Please design the cutting blade for a plant-tying tool. It stands upright and still; a magazine sinks past it and stretched PVC tape, 11 mm wide and 0.15 mm thick, comes down on its edge. The tape is centred in a notch 11.6 mm wide.

Heights are from the frame's underside. The magazine's top is at 23.6 mm at rest and 18.5 mm when down. Keep the edge at least 2 mm below it at rest and bring its highest points at least 2 mm clear when down. The blade slides into a 0.4 mm gap between a spring clip and a flat wall that runs from 3 to 13.5 mm. Two round pips on the clip hold it, 2.2 mm across at the root, 2.8 mm either side of centre, at 11.5 mm. The guard round it is 13.4 mm wide inside. It meets sap and rain and is a spare part: 100,000 a year plus replacements.

Sap and rain call for stainless, and an edge calls for hardness, so I use 420 at 54 HRC, blanked from 0.4 mm strip to fill the gap.

The blade is 12.6 mm wide. That covers the 11.6 mm notch with 0.5 mm over on each side and leaves 0.4 mm to the guard. It stands from 3 mm, where the wall's flat begins, up to 21.2 mm: 2.4 mm under the magazine's top at rest and 2.7 mm above it when down.

A straight edge would meet the whole width of tape at once. Five teeth, 1.6 mm high at 2.52 mm pitch, pierce first and then slice down their flanks. A serrated wheel grinds every flank from one face only, at 12 degrees, so the bevel runs 1.9 mm down the blade. Two 2.3 mm holes drop over the pips, so a new blade pushes in without fasteners.

The model, in OpenSCAD:

```openscad
// Blade. Drawn flat, its teeth toward +y. A serrated wheel grinds every flank sharp from point to root.

$fn = 96;

BLADE_T = 0.4;
BLADE_W = 12.6;
BLADE_Z = [3, 21.2];
TEETH = 5;
TOOTH_H = 1.6;
BEVEL = 12;
PIP_Z = 11.5;
PIP_Y = 2.8;
PIP_D = 1.5;
PIP_H = 0.35;

low = BLADE_Z[0];
top = BLADE_Z[1];
corner_r = 1;
eps = 0.01;

function blade_teeth() = [
    for (k = [-1 : 2 * TEETH + 1])
        [BLADE_W / 2 - k * BLADE_W / TEETH / 2, top - (k % 2 == 0 ? TOOTH_H : 0)]
];

// Plate with rounded lower corners, a touch long so that the wheel forms the whole edge
module blank() {
    linear_extrude(BLADE_T)
        hull() {
            for (x = [-1, 1])
                translate([x * (BLADE_W / 2 - corner_r), low + corner_r])
                    circle(r = corner_r);
            translate([-BLADE_W / 2, low + corner_r])
                square([BLADE_W, top - low - corner_r + eps]);
        }
}

// Toothed profile, leaning toward -y as it rises at the bevel angle
module wheel() {
    multmatrix([
        [1, 0, 0, 0],
        [0, 1, -1 / tan(BEVEL), 0],
        [0, 0, 1, 0],
        [0, 0, 0, 1]
    ])
        translate([0, 0, -eps])
            linear_extrude(3 * sin(BEVEL) + eps)
                polygon(concat(
                    [[BLADE_W, top + 4]],
                    blade_teeth(),
                    [[-BLADE_W, top + 4]]
                ));
}

module blade() {
    difference() {
        blank();
        wheel();
        for (x = [-PIP_Y, PIP_Y])
            translate([x, PIP_Z, -eps])
                cylinder(d = PIP_D + 2 * PIP_H + 0.1, h = BLADE_T + 2 * eps);
    }
}

blade();
```
